Please design the front bumper that meets low obstacles before a sewer crawler's camera head does.

Measure from the middle axle on the centre plane. The hull's nose is 165 mm ahead. On it, at 34 mm each side, are two 304 plates 8 mm thick. Each has a slot 8.3 mm wide, open at the plate's lower edge 19 mm below the axle and 6 mm high. The bumper is held in these slots. When lowered, the head turns within a 52 mm radius about a fore-and-aft axis 51 mm above the axle, and its front is 348 mm ahead. The bumper's front face must be at least 15 mm ahead of that. On the small wheels the floor is 65 mm below the axle, and we want 20 mm of clearance there.

Wheel grip limits the push to 260 N, possibly all on one corner. Nobody lifts by it. It lives in foul water. 200 a year.

A single 8 mm rod of 304 fills the slots, welds to plates of the same steel and needs no coating. All eight bends share a 12 mm radius, so one bending tool makes the piece.

From each slot the rod drops to 36 mm below the axle and runs forward. That leaves 25 mm above the floor and about 30 mm under the turning head. The slots are only 68 mm apart and the head sweeps 104 mm, so the arms flare to 120 mm between centres, 112 mm clear inside. The front bar's outer face is 369 mm ahead, 21 mm beyond the head.

With 260 N on one corner, the push is 26 mm to the side of its leg: 6.8 N m on a section modulus of 50 mm3, or about 135 MPa in the arm. In the upright leg, twist and bending together make about 145. 304 yields at 205. The arms reach nearly 200 mm forward, so a vertical pull of little over 100 N would bend them. It is a bumper and no handle.

The model, in build123d:

```python
"""Bail."""

from math import radians, tan
from build123d import *

HULL_FRONT = -165
ROD_D, ROD_BEND, ROD_PLATE = 8, 12, (16, 46, 8)
ROD_OFF = ROD_D / 2 + 0.1  # from the hull to a rod's middle
ROD_SCREWS_Z, BAIL_X, BAIL_WIDE, BAIL_Z = (-7, 19), 34, 60, -36
BAIL_FLARE_Y, BAIL_FLARE, BAIL_FRONT = -215, 50, -365


def both_sides(half):
    """An outline from its half at +x."""
    return [*half, *((-p[0], *p[1:]) for p in reversed(half))]


ROD_PLATE_Z = ROD_SCREWS_Z[1] + 8 - ROD_PLATE[1]  # lower edge of a bail bracket
ROD_NOTCH = 6


def bail_corners():
    y = HULL_FRONT - ROD_OFF
    wide_y = BAIL_FLARE_Y - (BAIL_WIDE - BAIL_X) / tan(radians(BAIL_FLARE))
    return both_sides([(BAIL_X, y, ROD_PLATE_Z + ROD_NOTCH - 0.1), (BAIL_X, y, BAIL_Z), (BAIL_X, BAIL_FLARE_Y, BAIL_Z), (BAIL_WIDE, wide_y, BAIL_Z), (BAIL_WIDE, BAIL_FRONT, BAIL_Z)])


corners = bail_corners()

with BuildPart() as rod:
    with BuildLine() as path:
        FilletPolyline(*corners, radius=ROD_BEND)
    with BuildSketch(Plane(origin=corners[0], z_dir=Vector(corners[1]) - Vector(corners[0]))):
        Circle(ROD_D / 2)
    sweep(path=path.wire())

result = rod.part
```
